A spring balancer hangs between two lugs of a robot's frame and swings about 19° to each side. One pin on each side carries it, so 3,000 are needed a year. Distances run outward from the floor of the bore in the balancer.

- Balancer: a 50 mm bore, 23 mm deep, with an M16 thread in its floor. The screw is M16 × 70.
- Frame lug: a sealed self-aligning bearing, 50 × 90 × 28 mm, between 42 and 70 mm. Its inner ring may be touched up to 58 mm diameter.
- Outside the bearing the lug has a recess of 102 mm diameter that ends at 82 mm. Nothing may stand out of it.
- Load: 10.8 kN across the pin, at the bearing's middle. With the robot's arm upright it is least, but the springs still put 4.8 kN on each pin.
- The pin goes in from outside, after the balancer is in place. It must come out the same way after years in the wet. While it goes in or comes out, four M10 jack screws, through the balancer's rear plate under its cap, hold the springs back, so that the pins are free of their load.

The load acts 33 mm outside the mouth of the balancer's bore, so the pin bends as a short cantilever. At 50 mm diameter with a 17.5 mm hole that is about 30 MPa. The bearing's bore sets the diameter, not strength.

The pin is turned from heat-treated 42CrMo4 to 49.97 mm, so it slides through bearing and bore. It stands on the floor of the bore, and the M16 screw inside it clamps it there. The screw's head sits in a 25 mm counterbore, 50 mm from the floor.

A 58 mm collar starts at 70.5 mm. It leaves the inner ring 0.5 mm of float and touches nothing else. Beyond it an 86 mm flange covers most of the bearing and ends at 81 mm, inside the recess.

For removal, the mouth of the counterbore has an M27 × 2 thread, 12 mm deep. With the screw out, a puller takes hold there. Before that, the arm must be locked upright, the balancer hung from a hoist and the jack screws tightened against the springs. Otherwise the balancer jumps as the pin comes free.

The model, in build123d:

```python
"""Pivot pin. It stands on z = 0, the floor of the balancer's bore; LUG_OUT, PIN_SEAT and PIN_HEAD_SEAT count from the balancer's middle, 180 mm further in."""

import math
from dataclasses import dataclass
from build123d import *

CUT = Mode.SUBTRACT
O = (0, 0)
DRAFT = 1  # degrees, on the walls that a pattern forms; those that cores form have none
PITCH = {3: 0.5, 4: 0.7, 5: 0.8, 6: 1, 8: 1.25, 10: 1.5, 12: 1.75, 14: 2, 16: 2, 20: 1.5, 24: 2, 27: 2}


def spot(axis, at, h):
    return Vector(*{"X": (h, *at), "Y": (at[0], h, at[1]), "Z": (*at, h)}[axis])


def level(axis, h):
    return {"X": Plane.YZ.offset(h), "Y": Plane.XZ.offset(-h), "Z": Plane.XY.offset(h)}[axis]


def unit(way):
    return spot(way[1], O, 1 if way[0] == "+" else -1)


def polar(r, angle, at=O):
    return (at[0] + r * math.cos(math.radians(angle)), at[1] + r * math.sin(math.radians(angle)))


def chain(arcs):
    """A face bounded by arcs (start, middle, end) or corners (point,), with straight lines between them."""
    edges = []
    for arc, after in zip(arcs, arcs[1:] + arcs[:1]):
        if len(arc) == 3:
            edges.append(Edge.make_three_point_arc(*arc))
        if (after[0] - arc[-1]).length > 1e-6:
            edges.append(Edge.make_line(arc[-1], after[0]))
    return Face(Wire(edges))


def outline(corners):
    """A polygon of corners (u, v) or (u, v, fillet radius)."""
    points, arcs = [Vector(*c[:2]) for c in corners], []
    for k, (corner, p) in enumerate(zip(corners, points)):
        if len(corner) < 3 or not corner[2]:
            arcs.append((p,))
            continue
        a, b = (points[k - 1] - p).normalized(), (points[(k + 1) % len(points)] - p).normalized()
        half, r = math.acos(a.dot(b)) / 2, corner[2]
        arcs.append((p + a * (r / math.tan(half)), p + (a + b).normalized() * (r / math.sin(half) - r), p + b * (r / math.tan(half))))
    return chain(arcs)


def chamfered(corners):
    """The plain points of a profile whose corners are (r, z) or (r, z, chamfer)."""
    points = []
    for k, (r, z, *size) in enumerate(corners):
        sides = (corners[k - 1], corners[(k + 1) % len(corners)]) if size else ()
        points += [(r + (n[0] - r) * f, z + (n[1] - z) * f) for n in sides for f in [size[0] / math.dist((r, z), n[:2])]] or [(r, z)]
    return points


def spun(axis, at, profile):
    """The solid of a profile (radius, height[, fillet]) turned about an axis."""
    along, out = unit("+" + axis), unit("+Y" if axis == "X" else "+X")
    plane = Plane(spot(axis, at, 0), out, out.cross(along))
    return Solid.revolve(plane * outline(profile), 360, Axis(plane.origin, along))


def tapered(axis, sketch, start, end):
    """An extrusion that narrows by the draft."""
    solid, plane = Solid.extrude_taper(sketch if sketch.normal_at().Z > 0 else -sketch, (0, 0, abs(end - start)), DRAFT), level(axis, start)
    return plane * (solid if solid.center().Z * plane.z_dir.dot(spot(axis, O, end - start)) > 0 else solid.mirror(Plane.XY))


def slab(axis, sketch, start, end, edge=0, mode=Mode.ADD, draft=False):
    """An extrusion; edge rounds the rim of its end face."""
    solid = tapered(axis, sketch, start, end) if draft else Solid.extrude(level(axis, start) * sketch, spot(axis, O, end - start))
    if edge:
        solid = solid.fillet(edge, solid.faces().sort_by(Axis((0, 0, 0), spot(axis, O, end - start)))[-1].edges())
    add(solid, mode=mode)


@dataclass
class Holes:
    """Holes from top to floor: "drill", "blind", "ream", "tap", "spot" (flat-bottomed) or "sink" (countersunk to d_sink)."""
    axis: str
    points: list
    d: float
    top: float
    floor: float
    kind: str = "drill"
    d_sink: float = 0

    def solids(self):
        r, down = self.d / 2, math.copysign(1, self.floor - self.top)
        mouth, foot = [(r, self.top)], [(0, self.floor)]
        if self.kind == "sink":
            mouth = [(self.d_sink / 2, self.top), (r, self.top + down * (self.d_sink / 2 - r))]
        if self.kind == "blind":
            foot = [(0, self.floor + down * 0.6 * r)]
        if self.kind == "ream":
            foot = [(r, self.floor + down), (0, self.floor + down * (1 + 0.6 * r))]
        if self.kind == "tap":
            core, end = r - PITCH[self.d] / 2, self.floor + down * 2 * PITCH[self.d]
            foot = [(core, self.floor), (core, end), (0, end + down * 0.6 * core)]
        return [spun(self.axis, p, [(0, self.top), *mouth, (r, self.floor), *foot]) for p in self.points]

    def threads(self):
        return [{"male": False, "d": self.d, "pitch": PITCH[self.d], "from": list(spot(self.axis, p, self.top)), "to": list(spot(self.axis, p, self.floor))}
                for p in self.points]


def machine(cuts):
    if cuts:
        add([solid for cut in cuts for solid in cut.solids()], mode=CUT)


LUG_OUT = 262
LUG_RECESS = 12
PIN_D = 50
PIN_SEAT = 180
PIN_HEAD_SEAT = 230
BEARING_SHOULDERS = (58, 82)  # each touches one ring only
LUG_FACE = LUG_OUT - LUG_RECESS
PIN_R, RING_SHOULDER = (PIN_D - 0.03) / 2, BEARING_SHOULDERS[0] / 2


def hollow_pin(length, head):
    """Profile and puller thread of a pin that slides through its bearing; its screw's head lies inside it."""
    collar, end = length + 4.5, length + 10.5
    profile = [(8.75, 0), (PIN_R, 0, 1), (PIN_R, length), (RING_SHOULDER, length), (RING_SHOULDER, collar), (43, collar), (43, end, 1), (12.5, end, 1), (12.5, head), (8.75, head)]
    return chamfered(profile), [Holes("Z", [O], 27, end, end - 12, "tap")]


PIVOT_PIN, PIVOT_PIN_CUTS = hollow_pin(LUG_FACE - PIN_SEAT + 0.5, PIN_HEAD_SEAT - PIN_SEAT)


def teeth(gear):
    """The ring of involute teeth, the first on +x."""
    angle = math.radians(gear.angle)
    base, root = gear.r * math.cos(angle), gear.tip - 2.25 * gear.module
    thick = gear.module * (math.pi / 2 + 2 * gear.shift * math.tan(angle)) - gear.backlash

    def half(r):
        roll = math.acos(min(base / r, 1))
        return math.degrees(thick / (2 * gear.r) + math.tan(angle) - angle - math.tan(roll) + roll)

    low, arcs = max(base, root), []
    spans = [(0, 0.12, 0.3), (0.3, 0.65, 1)] if gear.teeth < 30 else [(0, 0.5, 1)]  # the arcs of a flank, as shares of its height
    for k in range(gear.teeth):
        for side in (-1, 1):
            flank = [tuple(Vector(*polar(r, 360 * k / gear.teeth + side * half(r))) for f in span[::-side] for r in [low + f * (gear.tip - low)]) for span in spans[::-side]]
            foot = [(Vector(*polar(root, 360 * k / gear.teeth + side * half(low))),)] * (root < base)
            arcs += foot + flank if side < 0 else flank + foot
    return Face(chain(arcs).outer_wire(), [Wire.make_circle(gear.rim)])


profile = PIVOT_PIN
cuts = PIVOT_PIN_CUTS
gear = None

if gear:
    profile = list(dict.fromkeys((min(r, gear.rim), *rest) for r, *rest in profile))
with BuildPart() as piece:
    with BuildSketch(Plane.XZ):
        add(outline(profile))
    revolve(axis=Axis.Z)
    machine(cuts)
    if gear:
        slab("Z", teeth(gear), gear.start, gear.end)

result = piece.part
```
